A slide stainer stores bulk fluids and liquid waste in removable bottles that the user pushes in from the front. Each machine holds seven of this size, so 2,800 are needed a year.

- Capacity at least 4.5 L; full mass at most 7 kg.
- Bottles stand side by side at 90 mm pitch on a flat shelf 290 mm deep, in front of a bulkhead. The bottle's rear face stops 8 mm from the bulkhead.
- Structure above leaves 293 mm over the shelf, cap included.
- A fixed 8 mm spigot enters the rear face on the bottle's centre line, 245 mm above the shelf. It seals in a rubber socket made for a 14 mm hole in a 3 mm wall. Off the spigot, the socket stays open.
- The vented screw cap is 56 mm across, for a 44 mm neck with 4 mm thread pitch. It covers 16 mm of neck and its top is 3 mm thick.
- The user must be able to grasp a bottle between its neighbours.
- Contents: buffers, alcohol, dewaxing fluid and mixed waste.

Capacity comes first. A body 88 mm wide, 270 deep and 270 high fits the 90 mm pitch with 1 mm to spare on each side. With its finger groove and kiss-offs it holds just under 5 L to the brim, about 5.6 kg full. About 4.7 L of that lies below the port, and only that much stays in when the bottle is off its spigot.

An upright neck would not fit: 270 + 20 of neck + 3 of cap is 293 mm, the whole headroom. I slope the front shoulder by 30° and set the neck square to it. The cap then tops out at 281 mm, stays behind the bottle's front and faces the user.

HDPE resists the fluids. I rotomould it with a 3 mm wall, which suits a hollow body with a leaning neck at 2,800 a year and matches the rubber socket. Outer edges are rounded by 12 mm or more so that the powder covers them evenly. The neck carries two turns of thread.

The bottle is grasped by a finger groove right across the front. Grip recesses in the sides would be out of reach between neighbours, since the only way in is the 2 mm gap. The groove's mouth lies from 120 to 155 mm above the base. It is 60 mm deep, and its roof rises 20 mm behind a lip for the fingers to hook. The lip is 30 mm thick, so that both its edges take the 12 mm rounding. The groove is open at both sides, so a mould split down the middle releases it. The 14 mm port is cut after moulding, so its place and edge are accurate enough to seal. Off the spigot it is open, and a full bottle spills alcohol or waste as soon as its rear dips. Each bottle therefore has an 8 mm stopper on a cord at the neck. The rear face can be reached only once the bottle is off the shelf, and holding 5.6 kg level takes both hands. So I ask the cabinet's designer for a loose stand with each machine, 122 mm high like the shelf, 200 wide and 350 deep, which leaves 80 mm behind the bottle for a hand. It is set close in front of the shelf: the user slides the bottle straight onto the stand, plugs the socket there and only then lifts it. A full bottle goes in the same way and is unplugged on the stand. The open doors stand about 20 mm in the way of the two outer bottles, so for these the door on that side is first lifted off its hinges.

Flat sides alone would be too weak for the 90 mm pitch. At mid-height the fluid presses with 1.2 kPa. A 3 mm HDPE sheet (900 MPa, stiffness 2,460 N mm), 260 mm square and clamped all round, bulges 0.00126 × 0.0012 × 260⁴ / 2,460 = 2.8 mm, and creep adds to it. Each side has 1 mm, so full neighbours would bind. Two kiss-offs therefore join the sides, 165 mm behind the front, at 90 and 180 mm above the base, each tapering from 40 to 15 mm across. The mould leaves 5 mm between their tips, where the two 3 mm walls fuse. Even as a sheet held only at points 110 mm apart, a side then bulges 0.0058 × 0.0012 × 110⁴ / 2,460 = 0.4 mm. Creep has still to be measured on the first full bottles.

A plain body would hold 5.14 L below the port. The groove takes 0.26 L of that and the kiss-offs 0.15 L. That leaves about 4.7 L below the port, still over the 4.5 L needed. The model below is the bottle alone, without its stopper and cord.

CAD program (CadQuery, mm):

```python
"""Large bottle."""

import math
import cadquery as cq

BOTTLE_W, BOTTLE_WALL, NECK_D, NECK_H, NECK_PITCH, NECK_LEAN = 88, 3, 44, 20, 4, 30
PORT_BELOW_TOP = 25
PORT_D = 14
GROOVE_Z, GROOVE_DEPTH, LIP_T, LIP_DROP = (120, 155), 60, 30, 20  # the large bottle's finger groove: its mouth, and the lip that the fingers hook behind
KISS_OFFS, KISS_D, KISS_WEB = [(165, 90), (165, 180)], (40, 15), 5  # they tie the sides together; the web is where the two walls fuse

depth, height = 270, 270


def sin(degrees):
    return math.sin(math.radians(degrees))


def cos(degrees):
    return math.cos(math.radians(degrees))


def tan(degrees):
    return math.tan(math.radians(degrees))


def outline(workplane, *corners):
    """A closed wire through corners (u, v, radius)."""
    runs = []
    for before, here, after in zip([corners[-1], *corners], corners, [*corners[1:], corners[0]]):
        p, r = cq.Vector(*here[:2]), here[2]
        a, b = (cq.Vector(*before[:2]) - p).normalized(), (cq.Vector(*after[:2]) - p).normalized()
        half = a.getAngle(b) / 2
        points = (p + a * (r / math.tan(half)), p + (a + b).normalized() * (r / math.sin(half) - r), p + b * (r / math.tan(half)))
        runs.append([(q.x, q.y) for q in points])
    workplane = workplane.moveTo(*runs[-1][2])
    for start, middle, end in runs:
        workplane = workplane.lineTo(*start).threePointArc(middle, end)
    return workplane.close()


# At the root of the bottle's neck, on its sloping shoulder.
neck_root = (36, 0, height - 40 * tan(NECK_LEAN))
neck_plane = cq.Plane(origin=neck_root, xDir=(0, 1, 0), normal=(-sin(NECK_LEAN), 0, cos(NECK_LEAN)))


def neck_turn():
    """One turn of the neck's moulded thread."""
    r = NECK_D / 2
    section = cq.Workplane("XZ").polyline([(r - 0.5, -1.2), (r + 1.8, -0.4), (r + 1.8, 0.4), (r - 0.5, 1.2)]).close()
    return section.sweep(cq.Wire.makeHelix(NECK_PITCH, NECK_PITCH, r), isFrenet=True).val()


def bottle_body(wall=0):
    """A bottle with a sloping shoulder, a finger groove across the front, two kiss-offs and a leaning neck; with a wall, the room inside."""
    half = BOTTLE_W / 2 - wall
    low, high = GROOVE_Z[0] - wall, GROOVE_Z[1] + wall
    roof = high + LIP_DROP
    lip, back = LIP_T - wall, GROOVE_DEPTH + wall
    convex = 16 - wall
    groove = [(wall, high, 14 - wall), (lip, high, 14 - wall), (lip, roof, 4 + wall), (back, roof, 12 + wall), (back, low, 12 + wall), (wall, low, convex)]
    side = outline(
        cq.Workplane("XZ", origin=(0, half, 0)),
        (wall, wall, convex),
        (depth - wall, wall, convex),
        (depth - wall, height - wall, convex),
        (76 + wall * tan(NECK_LEAN / 2), height - wall, convex),
        (wall, height - 76 * tan(NECK_LEAN) - wall * tan(45 - NECK_LEAN / 2), convex),
        *groove,
    )
    body = side.extrude(2 * half).faces("|Y").edges().fillet(12 - wall)

    for s in (-1, 1):
        for x, z in KISS_OFFS:  # blind outside; in the room inside, the two cones meet
            cone = (
                cq.Workplane("XZ", origin=(x, s * BOTTLE_W / 2, z))
                .circle((KISS_D[0] + 2.1 * wall) / 2)
                .workplane(offset=s * (BOTTLE_W / 2 - KISS_WEB / 2 + wall))
                .circle((KISS_D[1] + 1.5 * wall) / 2)
                .loft(ruled=True)
            )
            body = body.cut(cone)
    rims = [edge for face in body.faces("|Y").vals() for rim in face.innerWires() for edge in rim.Edges()]
    body = body.newObject(rims).fillet(12 - wall)

    neck = cq.Workplane(neck_plane).workplane(offset=-6).circle(NECK_D / 2 - wall).extrude(NECK_H + 6)
    body = body.union(neck)
    body = body.edges(cq.selectors.NearestToPointSelector(neck_root)).fillet(3 + wall)
    if not wall:
        turn = neck_turn()
        turns = [turn.moved(cq.Location(neck_plane) * cq.Location((0, 0, NECK_H - 13 + NECK_PITCH * k))) for k in range(2)]
        body = body.union(cq.Workplane().newObject(turns))
    return body


port = cq.Workplane("YZ", origin=(depth - 5, 0, height - PORT_BELOW_TOP)).circle(PORT_D / 2).extrude(5)
bottle = bottle_body().cut(bottle_body(BOTTLE_WALL)).cut(port)

result = bottle
```
